- Foot of a floor-mounted welding robot; 100 a year. Origin: swing axis at floor level, x to the rear, mm.
- Floor: M24 anchors at (222, ±335) and (−495, 0).
- Top: a face at z 293.5 takes a 1.5 mm membrane, 416 across, and on it the fixed inner ring (bore 350) of the swing bearing. Twelve M12 and two 10 mm dowels, all on a 385 circle. The outer ring, 540 across, turns above z 295, and the turret's flange, 630 across, above z 331. An 8 mm gauge seat at (0, 321, 308), facing +y, marks the zero of the swing.
- Stop pin, 50 mm thick, on a 24 mm shaft along x at y 0, z 70, centred on x 432. It leans 12° each way onto the base; the turret then pushes its head, at about z 350, sideways with up to 100 kN.
- Two service panels, 136 × 220, six M6 each, centred at (464, ±174, 134) and facing up and back.
- Cables run from the panels up through the swing axis. Inside, on a face at z 40, an M6 screw at (130, −20.5) holds their clip and another at (130, −70) earths the base.
- Loads: 20 kN down, 10 kN m tilt, 4.9 kN m swing torque.
- Welding shop, 5 to 40 °C.

The anchors set the footprint. Their triangle is 607 mm high at its narrowest, so 10 kN m of tilt pulls up to 16.5 kN on one anchor, before the robot's weight helps. The body is a hollow box, open below and through its collar, so the cables can be laid in before the bearing goes on.

I choose grey iron, sand cast. It is stiff and machines easily, and one pattern forms box, collar, feet and stop well together. Side walls are about 24 mm and the deck 25 mm. Only the functional faces are milled: three anchor pads and the bearing seat.

A trench at z 286 leaves 9 mm under the turning outer ring, and a raised rim surrounds it. At the rear a solid pier holds the stop pin's well. Its lips, at z 195 to 215, are sloped to the pin's 12° lean, so the pin lands along a face and not on an edge. The push on its head has a lever of 280 mm about the shaft and the lip only 145, so the lip takes up to 193 kN and the shaft 93 kN the other way. Taken as a clamped beam 60 mm high and 38 mm thick across the 52 mm well, the wall behind the lip bends with 87 MPa, under half of the 200 MPa at which common grey iron breaks. The sloping rear wall is 20 mm thick and carries both panels. The feet are 45 mm high, with 26 mm anchor holes.

The part in CadQuery (millimetres):

```python
"""Base."""

import math
import cadquery as cq

STOCK = 4  # on cast faces that are machined
DRAFT = 1.2
PLAY = 0.05
PITCH = {6: 1, 12: 1.75}
SIDES = (-1, 1)
ZERO_PIN = 8  # each axis has a pair of reamed seats that a gauge pin or bridge enters at its zero only


def polar(radius, angle, centre=(0, 0)):
    return (centre[0] + radius * math.cos(math.radians(angle)), centre[1] + radius * math.sin(math.radians(angle)))


def spun(profile):
    """A profile (radius, z) revolved about z."""
    return cq.Workplane("XZ").polyline(profile).close().revolve(360, (0, 0, 0), (0, 1, 0))


def cutter(size, depth, core, more, above=0):
    """A bore of full size to depth, with its core drilled further."""
    r, point = size / 2, math.tan(math.radians(31))
    return spun([(0, above + 0.1), (r, above + 0.1), (r, -depth), (core, -depth), (core, -depth - more), (0, -depth - more - core * point)]).val()


def tapped(size, depth):
    return cutter(size, depth, (size - PITCH[size]) / 2, 3 * PITCH[size])


def reamed(size, depth, above=0):
    return cutter(size, depth, size / 2 - 0.125, 1, above)


def machine(body, face, points, tool):
    """Takes the tool off the body at points on a face."""
    return body.copyWorkplane(face).pushPoints(points).cutEach(lambda loc: tool.moved(loc), True)


def ring(circle, count, start=0):
    return [polar(circle / 2, start + 360 * k / count) for k in range(count)]


def outline(plan, corners):
    """Draws the outline with corners (u, v, radius), anticlockwise."""
    arcs = []
    for a, b, c in zip(corners[-1:] + corners, corners, corners[1:] + corners[:1]):
        into, out = (math.degrees(math.atan2(q[1] - p[1], q[0] - p[0])) for p, q in ((a, b), (b, c)))
        turn = (out - into + 180) % 360 - 180
        radius = math.copysign(b[2], turn)
        half = math.radians(turn / 2)
        reach = radius * math.tan(half)
        middle = polar(radius * (1 / math.cos(half) - 1), into + turn / 2 + 90, b)
        arcs.append((polar(-reach, into, b), middle, polar(reach, out, b)))
    plan = plan.moveTo(*arcs[-1][2])
    for start, middle, end in arcs:
        plan = plan.lineTo(*start).threePointArc(middle, end)
    return plan.close()


def oblong(u0, u1, v0, v1, radius):
    return [(u0, v0, radius), (u1, v0, radius), (u1, v1, radius), (u0, v1, radius)]


def both_sides(half):
    return half + [(u, -v, r) for u, v, r in reversed(half)]


def slab(corners, low, high, edge=0, draft=DRAFT):
    """A cast block from low to high: widest at the bottom, drafted, its top edges rounded."""
    block = outline(cq.Workplane("XY", origin=(0, 0, low)), corners).extrude(high - low, taper=draft)
    return block.faces(">Z").edges().fillet(edge) if edge else block


MAIN_BEARING_BORE = 350
CLIP_BAND = 2
CLIP_TAB = 9

BASE_SKIRT, BASE_DECK, BEARING_Z = 10, 255, 295
MEMBRANE_THICK = 1.5
MEMBRANE_Z = BEARING_Z - MEMBRANE_THICK
BASE_PLAN = both_sides([(-430, -364, 330), (168, -364, 20), (185, -290, 15), (547, -250, 20)])
BASE_ROOM = both_sides([(-406, -340, 306), (146, -340, 20), (165, -268, 30), (524, -228, 20)])
COLLAR = [(0, BASE_SKIRT), (350, BASE_SKIRT), (345, BASE_DECK), (323, 292), (321, 322), (318, 325), (283, 325), (281, 286), (216, 286), (215, MEMBRANE_Z + STOCK), (0, MEMBRANE_Z + STOCK)]
COLLAR_ROOM = [(0, 200), (312, 200), (308, 241), (295, 256), (165, 256), (160, 360), (0, 360)]
TAIL_SLOPE = 58
TAIL = cq.Plane((464, 0, 134), (0, 1, 0), (math.sin(math.radians(TAIL_SLOPE)), 0, math.cos(math.radians(TAIL_SLOPE))))
TAIL_WALL, TAIL_WINDOW, PANEL_Y = 20, (414, 512, -48, 48, 15), 174  # a panel to each side of the stop pin's pier
ANCHORS, FOOT_RADIUS, FOOT_HIGH = [(222, -335), (222, 335), (-495, 0)], 45, 45
FEET = [(110, 272, -385, -230, 46), (110, 272, 230, 385, 46), (-543, -410, -72, 72, 20)]
FOOT_RIB, FOOT_RIB_Y, FOOT_RIB_SLOPE = (-518, -410, -13, 13, 8), 53, [(-530, 84), (-497, 101), (-412, 266), (-530, 266)]
STOP_X, STOP_PIVOT_Z, STOP_LEAN, STOP_BAR = 432, 70, 12, 50
STOP_BORE = 24
PIER, WELL_HALF, WELL_WIDE, WELL_LIP = (STOP_X - 58, 516, -102, 102, 20), 26, 75, (195, 215)
BASE_RIB, BASE_RIB_TOP = (105, 155, -350, 350), 40
BASE_BUNDLE = 19
BASE_CLIP, EARTH_AT = (130, -(BASE_BUNDLE / 2 + CLIP_BAND + CLIP_TAB)), (130, -70)
INNER_SCREWS = ring(385, 12, 15)
BRIM_DOWELS = ring(385, 2)
PANEL_SCREWS = [(u, v) for u in (-58, 58) for v in (-98, 0, 98)]


def beyond_tail(inset=0):
    """All that lies outside the sloping tail."""
    return cq.Workplane(TAIL).workplane(offset=-inset).rect(2000, 2000).extrude(1000)


def stop_well():
    lean = math.radians(STOP_LEAN)
    lip = [((z - STOP_PIVOT_Z) * math.tan(lean) + STOP_BAR / 2 / math.cos(lean) + PLAY, z) for z in WELL_LIP]
    half = [(WELL_WIDE, 0), (WELL_WIDE, WELL_LIP[0] - 30), *lip, (WELL_WIDE, BASE_DECK)]
    return (
        cq.Workplane("YZ", origin=(STOP_X - WELL_HALF, 0, 0))
        .polyline(half + [(-y, z) for y, z in reversed(half)])
        .close()
        .extrude(2 * WELL_HALF)
    )


# outside
base = slab(BASE_PLAN, BASE_SKIRT, BASE_DECK, 10).cut(beyond_tail())
base = base.union(spun(COLLAR)).union(slab(oblong(*PIER), BASE_SKIRT, BASE_DECK, 4))
foot_rib = slab(oblong(*FOOT_RIB), BASE_SKIRT, BASE_DECK - 12).cut(
    cq.Workplane("XZ").polyline(FOOT_RIB_SLOPE).close().extrude(20, both=True)
)
for side in SIDES:
    base = base.union(foot_rib.translate((0, side * FOOT_RIB_Y, 0)))
for foot in FEET:
    base = base.union(slab(oblong(*foot), BASE_SKIRT, FOOT_HIGH, 5))
pads = (
    cq.Workplane("XY")
    .pushPoints(ANCHORS)
    .circle(FOOT_RADIUS)
    .extrude(BASE_SKIRT + STOCK, taper=5)
    .mirror("XY")
    .translate((0, 0, BASE_SKIRT))
)
base = base.union(pads)

# room
room = (
    slab(BASE_ROOM, BASE_SKIRT, BASE_DECK - 25, 12)
    .cut(beyond_tail(TAIL_WALL))
    .cut(slab(oblong(PIER[0], PIER[1] + 50, *PIER[2:]), BASE_SKIRT, BASE_DECK, draft=0))
    .union(spun(COLLAR_ROOM))
    .union(stop_well())
)
for side in SIDES:
    room = room.union(slab(oblong(*TAIL_WINDOW), BASE_SKIRT, BASE_DECK).translate((0, side * PANEL_Y, 0)))
base = base.cut(room)

# rib across the room
base = base.union(
    cq.Workplane("XY", origin=(BASE_RIB[0], BASE_RIB[2], BASE_SKIRT + 2)).box(
        BASE_RIB[1] - BASE_RIB[0], BASE_RIB[3] - BASE_RIB[2], BASE_RIB_TOP - BASE_SKIRT - 2, centered=False
    )
)

# feet
base = base.cut(cq.Workplane("XY").pushPoints(ANCHORS).circle(FOOT_RADIUS + 2).extrude(-2 * STOCK))
base = base.copyWorkplane(cq.Workplane("XY", origin=(0, 0, FOOT_HIGH))).pushPoints(ANCHORS).cboreHole(26, 48, 2)

# bearing seat
membrane = cq.Workplane("XY", origin=(0, 0, MEMBRANE_Z))
base = base.cut(cq.Workplane("XY", origin=(0, 0, MEMBRANE_Z)).circle(440 / 2).extrude(2 * STOCK))
base = base.copyWorkplane(membrane).pushPoints([(0, 0)]).hole(MAIN_BEARING_BORE, 2)
base = machine(base, membrane, INNER_SCREWS, tapped(12, 27))
base = machine(base, membrane, BRIM_DOWELS, reamed(10, 15))

# stop pin and zero pin
base = (
    base.copyWorkplane(cq.Workplane("YZ", origin=(PIER[1], 0, 0)))
    .pushPoints([(0, STOP_PIVOT_Z)])
    .hole(STOP_BORE, PIER[1] - PIER[0] + 2)
)
base = machine(base, cq.Workplane("ZX", origin=(0, 321, 0)), [(308, 0)], reamed(ZERO_PIN, 12, 2))

# clip, earth and panel screws
base = machine(base, cq.Workplane("XY", origin=(0, 0, BASE_RIB_TOP)), [BASE_CLIP, EARTH_AT], tapped(6, 14))
base = machine(base, cq.Workplane(TAIL), [(u + side * PANEL_Y, v) for side in SIDES for u, v in PANEL_SCREWS], tapped(6, 11))

result = base
```
